Drive wheel for one rubber track of a small robot. All positions are from the track's centre plane, outward positive.

- Shaft: steel hexagon, 3 mm across flats, ending at +6.0. It has a groove of 2.7 mm diameter from +3.6 to +4.4. The wheel's place along the shaft must come from the shaft's end.
- The frame's side is at -13.2 and leaves 6.8 mm radius free round the shaft; the gearbox face is at -20.2. Stay inside +8 outboard.
- Track: 15 links per turn, inner face at 14.8 mm radius. Each link has a window 2.8 mm long and 3.2 mm wide in a plate 1.2 mm thick; with its treads the track is 2.4 mm thick. Two rows of lugs, 1.3 mm high and 6.1 mm apart, stand on the inner face.
- Torque 0.092 N m in work, 0.45 N m when the track jams.
- Pushed on without screws. 4,000 a year.

Fifteen teeth stand on a band of 14.8 mm radius. Each is 2.3 mm long at its root and 2.6 mm wide, so it enters its window with about half a millimetre to spare, and it tapers over 1.8 mm of height. The band is 5.6 mm wide, and the 1.5 mm step beside it clears the lugs.

The bore decides whether ABS will do. A straight land 8 mm long drives the wheel. At 0.45 N m its corners see 450 / (6 x 8 x 0.25) = 38 MPa, or about 43 MPa once the shaft's groove and chamfer are taken off. That is close to what ABS bears, so a jam must be tested.

The bore is blind and its floor sits on the shaft's end. Three crush ribs bite 0.1 mm each and creep into the groove, which holds the wheel on. The hub runs in to -12.9. The web is 2.2 mm thick and carries four small eyes with ribs.

CAD program (build123d, mm):

```python
"""Sprocket."""

import math
from build123d import *

DRAFT, BORE_DRAFT = 1, 0.5  # degrees, on moulded walls and in the wheels' bores
SLOPE = math.tan(math.radians(DRAFT))
TRACK_Y = 44.2  # centre plane of each track, from the robot's centre plane
BAND_W = 5.6  # the raised band of each wheel, between the track's lugs
HUB_END = -12.9
HUB_R, EDGE_R = 3, 0.3
WEB_T, RIM_T = 2.2, 1.1
SPROCKET_R, SPROCKET_RIM_R, SPROCKET_W = 14.8, 13.3, 11
SPROCKET_TEETH = 15
SPROCKET_PHASE = 180 / SPROCKET_TEETH
TOOTH_ROOT, TOOTH_TIP, TOOTH_H, TOOTH_W = 2.3, 1.1, 1.8, 2.6
SPROCKET_BOSS_R, SPROCKET_NOSE_R, SPROCKET_NOSE = 3.8, 3.2, 7.4
EYE_PCD, EYE_D, EYE_BOSS_D, EYE_BOSS_H, EYE_TAPER, EYE_ANGLE = 15, 2.4, 5.2, 2.8, 8, 30
EYE_RIB_W, EYE_RIB_H = 2.4, 2.5  # from the hub to each eye
SPROCKET_BORE_AF, SPROCKET_GRIP, SPROCKET_RIB_L = 3.05, 2.8, 5  # the hexagon drives, three crush ribs hold it on
SPROCKET_LAND, SPROCKET_MOUTH_D = 8, 4.2
CRUSH_R = 0.25  # a crush rib's radius
ROOTED = 0.4  # the teeth begin this far inside the band
END_PLAY = 0.1  # the shaft is drawn two of these off its stop
OUTPUT_L = 49
OUTPUT_STOP = 1  # the stop behind the shaft's inner end, from the robot's centre plane; it takes the push that fits the wheel
OUTPUT_AT = OUTPUT_STOP + 2 * END_PLAY
UP = (Align.CENTER, Align.CENTER, Align.MIN)


def polar(radius, angle):
    return Vector(radius * math.cos(angle), radius * math.sin(angle))


def outline(points, plane=Plane.XY):
    """A straight-sided sketch."""
    with BuildSketch(plane) as sketch:
        with BuildLine():
            Polyline(*points, close=True)
        make_face()
    return sketch.sketch


def discs(places, radius, z):
    with BuildSketch(Plane.XY.offset(z)) as sketch:
        with Locations(*places):
            Circle(radius)
    return sketch.sketch


def hexagon(across_flats, z=0):
    with BuildSketch(Plane.XY.offset(z)) as sketch:
        RegularPolygon(across_flats / 2, 6, major_radius=False)
    return sketch.sketch


def rim_section(band_r, rim_r, width, hub_r):
    """The outer half of a wheel's section, from the band's middle in to the hub."""
    band, half, web = BAND_W / 2, width / 2, WEB_T / 2
    return [(band_r, 0), (band_r - band * SLOPE, band), (rim_r, band), (rim_r - (half - band) * SLOPE, half),
            (rim_r - RIM_T, half), (rim_r - RIM_T - (half - web) * SLOPE, web), (hub_r, web)]


def crush_ribs(floor, grip, length):
    """Three ribs along a blind bore; grip is the diameter between their crests."""
    with BuildPart() as ribs:
        with BuildSketch(Plane.XY.offset(floor)):
            with PolarLocations(grip / 2 + CRUSH_R, 3, 90):
                Circle(CRUSH_R)
        extrude(amount=-length)
    return ribs.part


band, web = BAND_W / 2, WEB_T / 2
outer = rim_section(SPROCKET_R, SPROCKET_RIM_R, SPROCKET_W, SPROCKET_BOSS_R)
inner = [(0, HUB_END), (HUB_R, HUB_END), (SPROCKET_BOSS_R, -web), (SPROCKET_RIM_R - band * SLOPE, -web),
         (SPROCKET_RIM_R, -band), (SPROCKET_R - band * SLOPE, -band)]
eyes = [polar(EYE_PCD / 2, math.radians(EYE_ANGLE + 90 * k)) for k in range(4)]
shaft_end = OUTPUT_AT + OUTPUT_L - TRACK_Y
with BuildPart() as sprocket:
    revolve(outline([*outer, (SPROCKET_NOSE_R, SPROCKET_NOSE), (0, SPROCKET_NOSE), *inner], Plane.XZ), Axis.Z)
    fillet([edge for edge in sprocket.edges().filter_by(GeomType.CIRCLE) if HUB_R + 0.1 < edge.radius < SPROCKET_R - 0.01], EDGE_R)
    with BuildSketch():
        with PolarLocations(SPROCKET_R - ROOTED, SPROCKET_TEETH, SPROCKET_PHASE):
            Polygon((0, -TOOTH_ROOT / 2), (ROOTED, -TOOTH_ROOT / 2), (ROOTED + TOOTH_H, -TOOTH_TIP / 2),
                    (ROOTED + TOOTH_H, TOOTH_TIP / 2), (ROOTED, TOOTH_ROOT / 2), (0, TOOTH_ROOT / 2), align=None)
    extrude(amount=TOOTH_W / 2, both=True)
    extrude(discs(eyes, EYE_BOSS_D / 2, 0), EYE_BOSS_H, taper=EYE_TAPER)
    with BuildSketch():
        with PolarLocations(HUB_R, len(eyes), EYE_ANGLE):
            Rectangle(EYE_PCD / 2 - HUB_R, EYE_RIB_W, align=(Align.MIN, Align.CENTER))
    extrude(amount=EYE_RIB_H, taper=EYE_TAPER)
    extrude(discs(eyes, EYE_D / 2, 0), EYE_BOSS_H, both=True, taper=-DRAFT, mode=Mode.SUBTRACT)
    extrude(hexagon(SPROCKET_BORE_AF, shaft_end), -SPROCKET_LAND, mode=Mode.SUBTRACT)
    extrude(hexagon(SPROCKET_BORE_AF, shaft_end - SPROCKET_LAND), HUB_END, taper=-BORE_DRAFT, mode=Mode.SUBTRACT)
    with Locations((0, 0, HUB_END)):
        Cone(SPROCKET_MOUTH_D / 2, 0, SPROCKET_MOUTH_D / 2, align=UP, mode=Mode.SUBTRACT)
    add(crush_ribs(shaft_end, SPROCKET_GRIP, SPROCKET_RIB_L))

result = sprocket.part
```
